- Four of these hang a belt drive's mounting plate below the deck of a robot's shoulder: 600 a year.
- Deck underside to plate top: 39 mm. This sets the belt's height, so all four must match.
- An M5 screw runs through each from the deck into a thread in the plate.
- The deck's holes are slots 5.5 mm wide and 11.5 mm long. The drive slides in them to tension the belt, then is clamped.
- The belt pulls up to 840 N sideways, about halfway up the four spacers.
- The housing's wall is 9 mm from each screw's axis; the belt passes about 18 mm away.
- Dry, indoors, closed in.

The spacer works as a clamped post. Each takes a quarter of the belt's pull, 210 N, which puts 210 x 19.5 = 4.1 N m on each end. The screw's preload must keep the end faces shut. The belt pulls along the deck's slots, which leave only two strips of the 11 mm end face bearing. There it takes about 4 kN, which an M5 screw gives.

The outside is 12 mm, with 0.5 mm chamfers. That leaves 2.75 mm of face on each side of the deck's slot, and 3 mm to the housing's wall. A spacer the width of the screw's head would bear on much less.

It is turned and drilled from aluminium bar. Facing both ends to one length of 39 mm keeps the set equal, so the mounting plate hangs parallel to the deck. It stays bare, since nobody sees it and it runs dry.

The part in CadQuery (millimetres):

```python
"""Mount spacer."""

import cadquery as cq

DECK_LOW = 33
MOUNT_LOW = -14
MOUNT_T = 8
SPACER_LENGTH = DECK_LOW - MOUNT_LOW - MOUNT_T
SPACER_BORE = 5.5
SPACER_DIAMETER = 12
SPACER_CHAMFER = 0.5

spacer = (
    cq.Workplane("XY")
    .circle(SPACER_DIAMETER / 2)
    .extrude(SPACER_LENGTH)
    .edges("%CIRCLE")
    .chamfer(SPACER_CHAMFER)
    .faces(">Z")
    .workplane()
    .hole(SPACER_BORE)
)

result = spacer
```
